At the elbow of a palletizing robot, a two-armed lever hands the level position on from one link to the next.

It turns on a 40 mm shaft end with a pair of 40 x 68 x 19 taper roller bearings and 50 x 68 x 7 seals. Datum is that pivot and the middle of its bearing pair, z pointing to the forearm. One link pin sits 360 mm out at 158° from level, the other 385 mm out at 40°. Both pins are 40 mm, enter 12 mm from a face at z = -6, and are held by M12 screws. The links' middles lie at z = -39. A fixed cap, 136 mm across, ends at z = 33.

The links pull with up to 5.3 kN (158° arm) and 3.7 kN (40° arm) at rest; allow double in motion. It must be greased in place. 300 a year.

Angle and arm lengths decide whether cartons stay level, so the bearing seat and both pin seats are bored in one set-up. The body is a ductile iron sand casting: one piece, stiff, with bosses where they are needed.

Its arms are pocketed from both sides down to a 10 mm web, which leaves metal at the edges, where bending needs it. The pins stand out from one side only, so each ends in a lug 48 mm thick. That holds the 13 mm seat and 24 mm of M12 thread behind it.

The hub is 60 mm wide, for two bearings, two seals and a 6 mm rib between the cups. Toward the fixed cap the casting is milled flat to z = 30 over 150 mm, which clears the cap by 3 mm. A nipple boss below the hub leads grease between the cups.

The part in build123d (millimetres):

```python
"""Bell crank. z = 0 is the forearm's middle; the brief's datum, the middle of the bearing pair, lies at z = BELL_HUB_Z = -169."""

import functools
import math
from build123d import *

ROUND = True
DRAFT = 1.2
LEAD_IN = 0.5
EDGE_BREAK = 0.5
PITCH = {3: 0.5, 4: 0.7, 5: 0.8, 6: 1.0, 8: 1.25, 10: 1.5, 12: 1.75, 16: 2.0, 20: 2.5, 24: 3.0}
REAR_ARM, REAR_ANGLE = 360, 158  # from the pivot to one link pin: length, and angle from level
FRONT_ARM, FRONT_ANGLE = 385, 40  # the same to the other link pin
LEVEL_Z = -208
EYE_HALF, EYE_BORE, EYE_RIB, EYE_RIB_HALF = 30, 68, 60, 3
PIN_D = 40
LUG_FACE = 33
PIN_SEAT = 13
LUG_T = 48
LUG_THREAD = 24
PIVOT_WAY = 4
BELL_PORT_R = 65
BELL_Z, BELL_T, BELL_WEB, BELL_HUB_Z, BELL_HUB_R, BELL_EYE_R = -156, 40, 10, -169, 62, 53
BELL_RELIEF = 150  # milled, so that it clears the seal cap by 3
PORT_THREAD = 10
TIGHT = 0.04
EYE_SEAT = EYE_BORE - TIGHT


def polar(radius, angle):
    return Vector(radius * math.cos(math.radians(angle)), radius * math.sin(math.radians(angle)))


def facing(z, way=1, x=0.0, y=0.0):
    """A face at height z that looks up (1) or down (-1); x stays x."""
    return Pos(x, y, z) * Rot(0 if way > 0 else 180, 0, 0)


def radial(radius, angle, z):
    """A place on a round body that looks outward."""
    return Rot(0, 0, angle) * Pos(radius, 0, z) * Rot(0, 90, 0)


REAR, FRONT = polar(REAR_ARM, REAR_ANGLE), polar(FRONT_ARM, FRONT_ANGLE)
LUG_Z = LEVEL_Z + LUG_FACE  # the lugs' faces, which the link pins enter


def outline(nodes):
    """A face of lines and arcs round the nodes."""
    centres = [Vector(n[0], n[1]) for n in nodes]
    wraps = [n[2] if len(n) > 3 else 0 for n in nodes]
    lines = []
    for k, a in enumerate(centres):
        b, ra, rb = centres[(k + 1) % len(nodes)], wraps[k], wraps[(k + 1) % len(nodes)]
        heading = math.degrees(math.atan2((b - a).Y, (b - a).X) - math.asin((rb - ra) / (b - a).length))
        lines.append([a + polar(ra, heading - 90), b + polar(rb, heading - 90), heading])
    arcs = []
    for k, node in enumerate(nodes):
        before, after = lines[k - 1], lines[k]
        if node[2] and not wraps[k]:
            back = node[2] * math.tan(math.radians(abs((after[2] - before[2] + 180) % 360 - 180) / 2))
            before[1], after[0] = before[1] - polar(back, before[2]), after[0] + polar(back, after[2])
        arcs.append([Edge.make_tangent_arc(before[1], polar(1, before[2]), after[0])] if node[2] else [])
    return Face(Wire([edge for arc, line in zip(arcs, lines) for edge in (*arc, Edge.make_line(line[0], line[1]))]))


def oblong(length, width, corner, x=0.0, y=0.0):
    return outline([(x + sx * length / 2, y + sy * width / 2, corner) for sx, sy in ((-1, -1), (1, -1), (1, 1), (-1, 1))])


def tapered(face, start, end, draft=DRAFT, edge=0.0):
    """A face drawn from height start to end with draft, its far rim rounded."""
    up, high = Pos(0, 0, start) * (face if face.normal_at().Z > 0 else -face), (0, 0, abs(end - start))
    solid = Solid.extrude_taper(up, high, draft) if draft else Solid.extrude(up, high)
    with BuildPart() as drawn:
        add(solid if end > start else solid.mirror(Plane.XY.offset(start)))
        if edge:
            fillet(drawn.faces().sort_by(Axis.Z)[-1 if end > start else 0].edges(), edge)
    return drawn.part


def slab(face, low, high, parting=None, edge=0.0, draft=DRAFT):
    """A cast body between two heights, drafted both ways from its parting."""
    parting = (low + high) / 2 if parting is None else parting
    with BuildPart() as body:
        add(tapered(face, parting, high, draft, edge))
        add(tapered(face, parting, low, draft, edge))
    return body.part


def pad(radius, root, top, x=0.0, y=0.0, draft=3.0):
    """A round cast pad that rises from root to top."""
    high = abs(top - root)
    return facing(root, top - root, x, y) * (Solid.make_cone(radius, radius - high * math.tan(math.radians(draft)), high) if draft else Solid.make_cylinder(radius, high))


def turned(nodes):
    """A body of revolution about z; nodes are (radius, z) or (radius, z, corner)."""
    return Solid.revolve(Plane.XZ * outline([(*n, 0)[:3] for n in nodes]), 360, Axis.Z)


def bore(d, depth, lead=LEAD_IN):
    """A flat-bottomed bore with a lead-in, down from each location."""
    add(turned([(0, -depth), (d / 2, -depth), *([(d / 2, -lead)] if lead else []), (d / 2 + lead, 0), (0, 0)]), mode=Mode.SUBTRACT)


def tap_drill(d, pitch=None):
    return round(d - (pitch or PITCH[d]) + 0.01, 1)


def drill_depth(d, depth, pitch=None):
    return math.ceil(depth + 2 * (pitch or PITCH[d]))


def tapped(d, depth, pitch=None):
    """A thread of that depth, with its drilled hole and point below, down from each location."""
    core, deep = tap_drill(d, pitch) / 2, drill_depth(d, depth, pitch)
    add(turned([(0, -deep - 0.36 * core), (core, -deep), (core, -depth), (d / 2, -depth), (d / 2, 0), (0, 0)]), mode=Mode.SUBTRACT)


def grease_ways(places, depth):
    """A nipple's thread, and the small way from it to a pivot's bearings."""
    with Locations(*places):
        tapped(10, PORT_THREAD, 1)
        bore(PIVOT_WAY, depth, 0)


def faces_at(body, *places):
    """The flat faces in the plane of each place."""
    return [face for plane in map(Plane, places) for face in body.faces().filter_by(plane) if abs(plane.to_local_coords(face.center()).Z) < 0.01]


def rims(body, *places):
    """The outlines of those faces."""
    return [face.outer_wire() for face in faces_at(body, *places)]


def break_edges(wires, size=EDGE_BREAK):
    chamfer([edge for wire in wires for edge in wire.edges()], size)


def cut(shape):
    add(shape, mode=Mode.SUBTRACT)


def eye_bores(*places):
    """Bearing seats from both faces, with the rib between them that the cups bear on."""
    with Locations(*places):
        Cylinder(EYE_RIB / 2, 2 * EYE_HALF, mode=Mode.SUBTRACT)
        with Locations(facing(EYE_HALF), facing(-EYE_HALF, -1)):
            bore(EYE_SEAT, EYE_HALF - EYE_RIB_HALF)


def lug_bores(*faces):
    """Seat and thread for an eye pin, in from each face."""
    with Locations(*faces):
        bore(PIN_D, PIN_SEAT)
        tapped(12, PIN_SEAT + LUG_THREAD)


BELL_PORTS = [radial(BELL_PORT_R, -90, BELL_HUB_Z)], BELL_PORT_R - EYE_RIB / 2 + 1


@functools.cache
def bell_crank_body(stock=0):
    arms = outline([(0, 0, BELL_HUB_R, ROUND), (FRONT.X, FRONT.Y, BELL_EYE_R, ROUND), (-12, 66, 130), (REAR.X, REAR.Y, BELL_EYE_R, ROUND)])
    with BuildPart() as bell:
        add(slab(arms, BELL_Z - BELL_T / 2 + 3, BELL_Z + BELL_T / 2, BELL_Z, 5))
        for length, angle in ((REAR_ARM, REAR_ANGLE), (FRONT_ARM, FRONT_ANGLE)):
            for way in (1, -1):
                cut(Rot(0, 0, angle) * tapered(oblong(length - 135, 76, 22, length / 2 + 10), BELL_Z + way * (BELL_T / 2 + 1), BELL_Z + way * BELL_WEB / 2, 6, 5))
            end = polar(length, angle)
            add(tapered(Pos(end) * Face(Wire.make_circle(BELL_EYE_R - 1.5)), BELL_Z, LUG_Z + LUG_T, edge=5))
            add(pad(BELL_EYE_R - 10, BELL_Z, LUG_Z - stock, end.X, end.Y))
        add(pad(BELL_HUB_R - 6, BELL_Z, BELL_HUB_Z - EYE_HALF - stock))
        add(tapered(oblong(26, 20, 4, 0, 10 - BELL_PORT_R), BELL_Z, BELL_HUB_Z - 12, edge=2))
    return bell.part


with BuildPart() as bell:
    add(bell_crank_body())
    break_edges(rims(bell, facing(LUG_Z), facing(BELL_HUB_Z - EYE_HALF)))
    with Locations(facing(BELL_Z + BELL_T / 2)):
        bore(BELL_RELIEF, BELL_Z + BELL_T / 2 - BELL_HUB_Z - EYE_HALF, 0)
    eye_bores((0, 0, BELL_HUB_Z))
    grease_ways(*BELL_PORTS)
    lug_bores(*(facing(LUG_Z, -1, p.X, p.Y) for p in (REAR, FRONT)))
    with Locations(facing(LUG_Z + LUG_T, 1, REAR.X, REAR.Y)):
        bore(PIN_D, 10, 0)

result = bell.part
```
